Seal the joint between a motor's terminal box and the flat top of its housing against coolant splash (IP64). Positions are from the box's centre, with x toward the shaft end.

- Four metal feet, 10 mm across, at x = ±36 and y = ±30 mm hold box and housing 1.6 mm apart. They carry the earth and must touch bare metal.
- The box's underside is flat over 101 x 101 mm. Blind holes of 6 mm open in it at ±47, ±47 mm.
- Three power leads rise through a window in the housing, 20 mm along x and 42 mm across, centred at x = -34 mm. Its edges, one at the top and one 9 to 12 mm lower in the housing's bore, are machined and must not chafe the leads.
- Screw force is limited: four M5.
- Oil and coolant, warm housing.
- 3,000 a year.

The metal feet fix the gap, so thickness sets the squeeze: 2 mm of rubber in 1.6 mm is 20%. NBR withstands oil and coolant.

A full sheet would need far more screw force than a frame, so the seal is a band 3.5 mm wide round a 100 mm square. Its corners are rounded by 17 mm, which keeps all but 0.2 mm of the band clear of the blind holes in the box.

Each foot passes through an 11 mm hole in an eye that is joined to the frame, so no rubber gets under the metal and the gasket locates itself. Round the window the rubber is wider, and its opening is only 16 x 38 mm. It overhangs the upper machined edge by 2 mm on every side and keeps the leads off it. It can't guard the lower edge, 9 to 12 mm further down, where a slanting lead would chafe if the edge were left sharp. The housing's designer is therefore asked to round that edge by 1 mm, all round the window. A lollipop cutter reaches it from above, through the window. One steel-rule die cuts outline, holes and openings from flat sheet.

The part in CadQuery (millimetres):

```python
"""Box gasket."""

import cadquery as cq

SEAM = 0.5  # clearance round each foot
BOX_GASKET_T = 2
BOX_GASKET_W = 100
BOX_FOOT_D = 10
BOX_GASKET_R, BOX_GASKET_BAND, WINDOW_GUARD = 17, 3.5, 2
BOX_HOLES = [(x, y) for x in (-36, 36) for y in (-30, 30)]
WINDOW_AT, WINDOW_L, WINDOW_W, WINDOW_R = -34, 20, 42, 7  # way of the phase leads

# a narrow frame with an eye on each foot; it overhangs the window, and keeps the leads off its upper edge
band, (foot_x, foot_y) = BOX_GASKET_BAND, BOX_HOLES[-1]
eye_d = BOX_FOOT_D + 2 * band
eyes = (
    cq.Workplane("XY")
    .rarray(BOX_GASKET_W, 2 * foot_y, 2, 2)
    .slot2D(BOX_GASKET_W - 2 * foot_x + eye_d, eye_d)
    .extrude(BOX_GASKET_T)
)
window_frame = (
    cq.Workplane("XY")
    .center(WINDOW_AT, 0)
    .rect(WINDOW_L + 2 * band, 2 * foot_y)
    .extrude(BOX_GASKET_T)
)
opening = (
    cq.Workplane("XY")
    .rect(BOX_GASKET_W - 2 * band, BOX_GASKET_W - 2 * band)
    .extrude(BOX_GASKET_T)
    .edges("|Z")
    .fillet(BOX_GASKET_R - band)
    .cut(eyes)
    .cut(window_frame)
)
window = (
    cq.Workplane("XY")
    .center(WINDOW_AT, 0)
    .rect(WINDOW_L - 2 * WINDOW_GUARD, WINDOW_W - 2 * WINDOW_GUARD)
    .extrude(BOX_GASKET_T)
    .edges("|Z")
    .fillet(WINDOW_R - WINDOW_GUARD)
)
holes = (
    cq.Workplane("XY")
    .pushPoints(BOX_HOLES)
    .circle(BOX_FOOT_D / 2 + SEAM)
    .extrude(BOX_GASKET_T)
)
gasket = (
    cq.Workplane("XY")
    .rect(BOX_GASKET_W, BOX_GASKET_W)
    .extrude(BOX_GASKET_T)
    .edges("|Z")
    .fillet(BOX_GASKET_R)
    .cut(opening)
    .cut(window)
    .cut(holes)
)

result = gasket
```
